We need the shaft on which an engine turns in its stand.

Measure from the rear face of the plate that carries the engine. The plate is 15.9 mm thick, has a 57.5 mm bore, and is welded to the shaft. A fixed, greased steel sleeve with a 58.65 mm bore starts 0.5 mm behind that face and is 146 mm long. A 4 mm chamfer in its mouth clears a 4 mm fillet weld between shaft and plate. A 12 mm lock pin drops through sleeve and shaft 93.5 mm behind the face. A handle, 19.05 mm round, crosses the shaft 158.5 mm behind it and must slide out freely.

The engine weighs 6,670 N, and its centre is 300 mm ahead of the sleeve. It must lock in at least four positions, two of them half a turn apart. Keep it light. Quantity: 3,000 a year.

Bending peaks at the sleeve's mouth, where the bore begins behind its chamfer: 6,670 N × 0.304 m = 2.03 kN m. An S355 tube of 57.15 mm with a 5 mm wall sees about 205 MPa there. It leaves 1.5 mm of play in the sleeve, and it is far lighter than a solid bar.

Three 12.5 mm holes drilled right through, 60 degrees apart, make six lock positions, and each has its opposite. They weaken the tube, but at that point the moment has dropped to about 0.76 kN m.

The tube is 186 mm long. Its front end stops 5 mm short of the plate's front face, which leaves a recess for a second weld. At the tail, a 20 mm cross hole passes the handle with nearly 1 mm of play.

It is sawn, faced and chamfered at the tail on a lathe, and cross-drilled in an indexing jig.

The model, in OpenSCAD:

```openscad
/*
Spindle. z runs from the front end, 10.9 mm ahead of the plate's rear face, to the tail.

The Y values are places along the shaft's axis, counted forward from the lock pin.
*/

$fn = 96;

THROUGH = 200;  // a hole this long passes any section
PLATE_T = 15.875;
PIN_HOLE = 12.5;
POST_Y = 20;
SLEEVE_L = 146;
SLEEVE_Y = POST_Y + SLEEVE_L / 2;  // front end
EDGE = 0.5;
PLATE_Y = SLEEVE_Y + 0.5 + PLATE_T;  // front face
SPINDLE_D = 57.15;
SPINDLE_WALL = 5;  // wall behind the chamfered mouth
SPINDLE_L = 186;
SPINDLE_MOUTH = 2.5;
SPINDLE_Y = PLATE_Y - SPINDLE_WALL;  // sunk in the plate's bore for a second weld
INDEX_HOLES = 6;
INDEX_Y = 0;
GRIP_D = 23;
HANDLE_HOLE = 20;
HANDLE_Y = POST_Y - SLEEVE_L / 2 - GRIP_D / 2 - 0.5;

// A hole of that length across the axis at height z, turned by `angle` from x.
module cross_hole(d, z, angle = 0, length = THROUGH) {
    translate([0, 0, z])
        rotate([0, 90, angle])
            cylinder(d = d, h = length, center = true);
}

module tube() {
    r_out = SPINDLE_D / 2;
    r_in = r_out - SPINDLE_WALL;
    rotate_extrude()
        polygon([
            [r_in, 0],
            [r_out, 0],
            [r_out, SPINDLE_L - EDGE],
            [r_out - EDGE, SPINDLE_L],
            [r_in + SPINDLE_MOUTH, SPINDLE_L],
            [r_in, SPINDLE_L - SPINDLE_MOUTH]
        ]);
}

module spindle() {
    difference() {
        tube();
        cross_hole(HANDLE_HOLE, SPINDLE_Y - HANDLE_Y);
        for (k = [0 : INDEX_HOLES / 2 - 1])
            cross_hole(PIN_HOLE, SPINDLE_Y - INDEX_Y, 90 + k * 360 / INDEX_HOLES);
    }
}

spindle();
```
